A drone lands on two parallel skids, each held at its middle by a tee. Measure from the skid's middle.

- The tee's bore is 25.2 mm and 44 mm long. The skid is bonded in it.
- A foam pad, 100 mm long with a 25 mm bore, is pushed on from each end and bonded. Its centre sits 190 mm from the middle.
- The worst landing puts 440 N upward on one pad, at its centre.
- People lift and carry the craft near the skids' ends, often with bare hands.
- Wet grass and dust.
- 300 a year.

With the pads centred at 190 mm and 100 mm long, the skid must reach 240 mm each way, so it is 480 mm long. Tee and pads both want a plain round 25 mm bar or tube, so standard 6061-T6 tube is sawn to length and only its ends are finished.

The pad's force bends it most at the tee's edge, 22 mm from the middle: 440 N × 168 mm = 74 N m. With a 2 mm wall the section modulus is 770 mm³ and the stress 96 MPa, well under half of yield. There are no holes to weaken it, because bonding holds both the tee and the pads.

The ends stay open. A saw leaves them sharp, so both are chamfered 0.4 mm, inside and out. The outer chamfer also helps the foam pads start on the tube.

CAD program (FreeCAD, mm):

```python
"""Skid, along z from one end at z = 0; its middle, from which the brief measures, is at z = 240."""

import FreeCAD as App
import Part
from FreeCAD import Vector

TUBE_D = 25
GEAR_WALL = 2
SKID_LENGTH = 480
SKID_EDGE = 0.4  # both ends of a skid lie open to the hand, and are chamfered inside and out


def tube(d, bore, length):
    return Part.makeCylinder(d / 2, length).cut(Part.makeCylinder(bore / 2, length))


skid = tube(TUBE_D, TUBE_D - 2 * GEAR_WALL, SKID_LENGTH)
skid = skid.makeChamfer(SKID_EDGE, [e for e in skid.Edges if isinstance(e.Curve, Part.Circle)])

result = skid
Part.show(result)
```
